Please seal the hinged lid of a dust-bag chamber. The chamber's mouth is 130 × 115 mm with R 18 corners, in a flat deck. When the lid is shut, a rib under it stands 2.0 mm above the deck. The rib is 1.6 mm wide and runs all round, from 1.1 to 2.7 mm outside the mouth's edge.

The deck is only 3.8 mm wide beside the mouth at the sides, and magnets begin 4.7 mm ahead of it. The posts that hold the lid's magnets land on the deck 3.95 mm ahead of the mouth, and stop the lid. Two small magnet pairs and the lid's own weight hold it down before the motor starts, so the seal may push back with no more than about 4 N. After that, suction helps. The lid is opened every few weeks, in dusty room air. 200,000 a year.

The closing force settles this part. The rib's track is about 470 mm long and 1.6 mm wide, so it presses on 750 mm². Soft closed-skin polyurethane foam pushes back with about 2.5 kPa at a quarter's squeeze. Even at 3 to 4 kPa that makes only 2 to 3 N. A solid rubber ring squeezed as far would lift the lid off its magnets.

The foam is 3 mm thick and the rib stops at 2 mm, so it is squeezed by a third, which takes up warp in deck and lid.

The frame is 3.5 mm wide. That covers the rib's track with 0.8 mm to spare outside, and stays on the 3.8 mm of deck. Its inner edge follows the mouth, so the bag passes freely. A flat frame of one thickness is die-cut from sheet. The cut leaves both edges without skin, though, and foam this soft has open cells: with both edges bare, suction draws room air in through the foam under the rib, over some 470 × 2 mm. So after the cut the inner edge gets a thin coat of flexible polyurethane sealer, about 0.1 mm, all round. The coat lies 1.1 mm inside the rib's track, so the rib doesn't press on it. The outer edge stays open: room air then fills the cells and holds the skin up against the rib. With the outer edge coated instead, suction would empty the cells, and room air would push the skin off the rib, since the foam alone holds it there with only 3 to 4 kPa.

CAD program (build123d, mm):

```python
"""Lid gasket. Its underside, z = 0, lies on the deck; the origin is 97 mm ahead of the mouth's front edge, on its centre line."""

import math
from build123d import *

DRAFT = 0.7
THROAT = (-32, 32, -19, -3)
BIN_PORT_RIM = (-35.2, 35.2, 15.8, 48.2)
BAG_ROOM = (-65, 65, 97, 212)
EXHAUST = (23, 40, 230, 284)


def sin(a): return math.sin(math.radians(a))


def tan(a): return math.tan(math.radians(a))


def grown(box, by): return box[0] - by, box[1] + by, box[2] - by, box[3] + by


def cut(*solids): add(list(solids), mode=Mode.SUBTRACT)


def outline(points, r=0.0):
    """A face through corners (x, y) or (x, y, radius)."""
    corners, arcs = [Vector(*p[:2]) for p in points], []
    for k, here in enumerate(corners):
        radius = points[k][2] if len(points[k]) > 2 else r
        back, on = (corners[k - 1] - here).normalized(), (corners[(k + 1) % len(corners)] - here).normalized()
        half = back.get_angle(on) / 2
        arcs.append((here + back * (radius / tan(half)), here + (back + on).normalized() * (radius / sin(half) - radius), here + on * (radius / tan(half))))
    edges = []
    for (a, b, c), following in zip(arcs, arcs[1:] + arcs[:1]):
        edges += [Edge.make_three_point_arc(a, b, c)] if (a - c).length > 1e-6 else []
        edges += [Edge.make_line(c, following[0])] if (c - following[0]).length > 1e-6 else []
    return Face(Wire(edges))


def prism(face, z0, z1, draft=DRAFT):
    """A face, true to size at z0, extruded to z1; it narrows on the way, or widens with a negative draft."""
    solid = Solid.extrude(Pos(0, 0, z0) * face, (0, 0, z1 - z0))
    sides = [f for f in solid.faces() if abs(f.normal_at().Z) < 0.5]
    return solid.draft(sides, Plane((0, 0, z0), z_dir=(0, 0, z1 - z0)), draft) if draft else solid


def pad(x0, x1, y0, y1, z0, z1, r=0.0, draft=DRAFT):
    return prism(outline([(x0, y0), (x1, y0), (x1, y1), (x0, y1)], r), z0, z1, draft)


def block(x0, x1, y0, y1, z0, z1, r=0.0):
    return pad(x0, x1, y0, y1, z0, z1, r, 0)


FILTER_SIZE = (112, 51)
FILTER_RIM = tuple(s * size / 2 for size in FILTER_SIZE for s in (-1, 1))
SEALS = {  # outside, opening and thickness of the die-cut foam frames
    "throat": (grown(THROAT, 3.2), THROAT, 3),
    "filter": ((-50, 50, -17, 17), (-46, 46, -13, 13), 3),
    "rim": (FILTER_RIM, grown(FILTER_RIM, -5), 3),
    "bin": ((-45, 45, 8, 57), grown(BIN_PORT_RIM, 1.8), 6.2),
    "exhaust": (grown(EXHAUST, 3), EXHAUST, 3),
    "lid": (grown(BAG_ROOM, 3.5), BAG_ROOM, 3),
}
SEAL_CORNERS = {"throat": (5, 2), "filter": (5, 3), "rim": (1, 1), "bin": (8, 3), "exhaust": (4, 1), "lid": (21.5, 18)}
name = "lid"

outside, opening, t = SEALS[name]
with BuildPart() as part:
    add(block(*outside, 0, t, SEAL_CORNERS[name][0]))
    cut(block(*opening, 0, t, SEAL_CORNERS[name][1]))  # this inner edge is then coated with 0.1 of flexible sealer, which isn't drawn

result = part.part
```
